The carriage links two guide blocks, a ball nut's bracket and a front tool strip. Datum: x = 0 midway between the strip's outer screws, y = 0 on the rail, z = 0 on the block tops.

- Blocks: M4 threads on 26 x 26 mm squares, centred at x −161 and 189.
- Nut bracket, on top: foot x −62 to −7, y −1 to 69; M6 screws at x −53 and −31, y 6 and 62; 4 mm pins at (−57, 26), (−33, 48).
- Strip: seats at y −32; M5 screws at x ±110 and ±210, z 15. Support it to x ±225.
- End stops: edges at x −75 and 21, behind y 20.
- Elsewhere stay in front of y 20; between y 4 and 20, stay below z 8, screw heads included.
- Nut thrust: 540 N along x at y 34, z 38. Payload: 5 kg at the strip.
- Dry hall, light oil mist; 50 a year.

One 4 mm S355 sheet, laser-cut and bent once, gives all three connections without welding. The deck is 450 mm long, the front lip stands 25 mm high, and a 96 mm wide tab reaches back under the nut bracket. The tab's side edges are the stops.

Thrust acts 36 mm above the sheet's middle and twists the tab's root with 19.4 N m at most. That is 38 MPa of shear, so strength is easy. Stiffness decides: a 3 mm sheet would twist 2.4 times as far.

The deck ends at y 17.5, which leaves 2.5 mm to the limit. Its 4 mm thickness leaves 4 mm for screw heads, so low ones are needed.

Four millimetres is little thread for M5 and M6, so those holes are countersunk for rivet bushes. Block holes are 4.5 mm, which lets the deck settle by 0.25 mm. All functional holes are drilled in one jig, the two pin holes undersize, then the sheet is zinc-plated. The pin holes are reamed last, in the same jig, to 3.97 mm for a press fit, as zinc would narrow them.

The model, in build123d:

```python
"""Carriage."""

from build123d import *

CLEARANCE = {2: 2.2, 2.5: 2.7, 3: 3.4, 4: 4.5, 5: 5.5, 6: 6.6}
RIVET_BUSH = {5: (6.5, 8.5, 3.8), 6: (7.7, 10, 5.1)}  # shank d, body d, body length
BUSH_FLARE = 0.5
DOWEL_TIGHT = 3.97
PIN_LEAD_IN = 0.3
BLOCK_PATTERN = 26
DECK_T = 4
BEND_R = 5
DECK_X, DECK_L, DECK_R = -43, 450, 10
DECK_FRONT, DECK_REAR, LIP_H = -32, 17.5, 25
TAB_LEFT, TAB_RIGHT, TAB_REAR = -75, 21, 69  # x from the middle of the deck
TAB_ROOT_R = 1.5
BLOCK_XS = (-161, 189)
BLOCK_HOLES = [(x + i * BLOCK_PATTERN / 2, j * BLOCK_PATTERN / 2) for x in BLOCK_XS for i in (-1, 1) for j in (-1, 1)]
STRIP_R = 5
STRIP_SCREW_DROP = 10  # below the top edge
STRIP_PLAIN_XS, STRIP_KEYHOLE_XS = (-210, 210), (-110, 110)
STRIP_SCREW_XS = sorted(STRIP_PLAIN_XS + STRIP_KEYHOLE_XS)
AXIS_Y = 34
NUT_X = -50  # the face on which the nut's flange seats; this and DECK_X are measured from the middle of the machine's base
BRACKET_SCREWS = [(x, y) for x in (-46, -24) for y in (-28, 28)]
BRACKET_DOWELS = [(-50, -8), (-26, 14)]
TAB_SCREWS = [(NUT_X - DECK_X + x, AXIS_Y + y) for x, y in BRACKET_SCREWS]
TAB_DOWELS = [(NUT_X - DECK_X + x, AXIS_Y + y) for x, y in BRACKET_DOWELS]


def rims(builder, d, axis, at):
    """The round edges of diameter d that lie at this place along the axis."""
    circles = builder.edges().filter_by(GeomType.CIRCLE).filter_by(lambda e: abs(2 * e.radius - d) < 0.005)
    return circles.filter_by_position(axis, at - 0.01, at + 0.01)


inside, lip_bush_r, tab_bush_r = DECK_FRONT + DECK_T, RIVET_BUSH[5][0] / 2, RIVET_BUSH[6][0] / 2
with BuildPart() as carriage:
    with BuildSketch(Plane.YZ) as section:
        Polygon((DECK_FRONT, 0), (DECK_REAR, 0), (DECK_REAR, DECK_T), (inside, DECK_T), (inside, LIP_H), (DECK_FRONT, LIP_H), align=None)
        fillet(section.vertices().sort_by_distance((inside, DECK_T))[0], BEND_R)
        fillet(section.vertices().sort_by_distance((DECK_FRONT, 0))[0], BEND_R + DECK_T)
    extrude(amount=DECK_L / 2, both=True)
    with BuildSketch(), Locations((TAB_LEFT, DECK_REAR)):
        Rectangle(TAB_RIGHT - TAB_LEFT, TAB_REAR - DECK_REAR, align=Align.MIN)
    extrude(amount=DECK_T)
    rear = carriage.edges().filter_by(Axis.Z).filter_by_position(Axis.Y, DECK_REAR, TAB_REAR)
    fillet(rear.filter_by(lambda e: e.center().Y > AXIS_Y or abs(e.center().X) > DECK_L / 2 - 1), DECK_R)
    fillet([carriage.edges().filter_by(Axis.Z).sort_by_distance((x, DECK_REAR, 0))[0] for x in (TAB_LEFT, TAB_RIGHT)], TAB_ROOT_R)
    fillet(carriage.edges().filter_by(Axis.Y).group_by(Axis.Z)[-1], STRIP_R)
    with Locations(*BLOCK_HOLES):
        Hole(CLEARANCE[4] / 2)
    with Locations(Plane.XY.offset(DECK_T)), Locations(*TAB_SCREWS):
        CounterSinkHole(tab_bush_r, tab_bush_r + BUSH_FLARE, DECK_T, counter_sink_angle=90)
    with Locations(Plane.XZ.offset(-DECK_FRONT)), Locations(*[(x, LIP_H - STRIP_SCREW_DROP) for x in STRIP_SCREW_XS]):
        CounterSinkHole(lip_bush_r, lip_bush_r + BUSH_FLARE, DECK_T, counter_sink_angle=90)
    with Locations(*TAB_DOWELS):
        Hole(DOWEL_TIGHT / 2)
    chamfer(rims(carriage, DOWEL_TIGHT, Axis.Z, DECK_T), PIN_LEAD_IN)

result = carriage.part
```
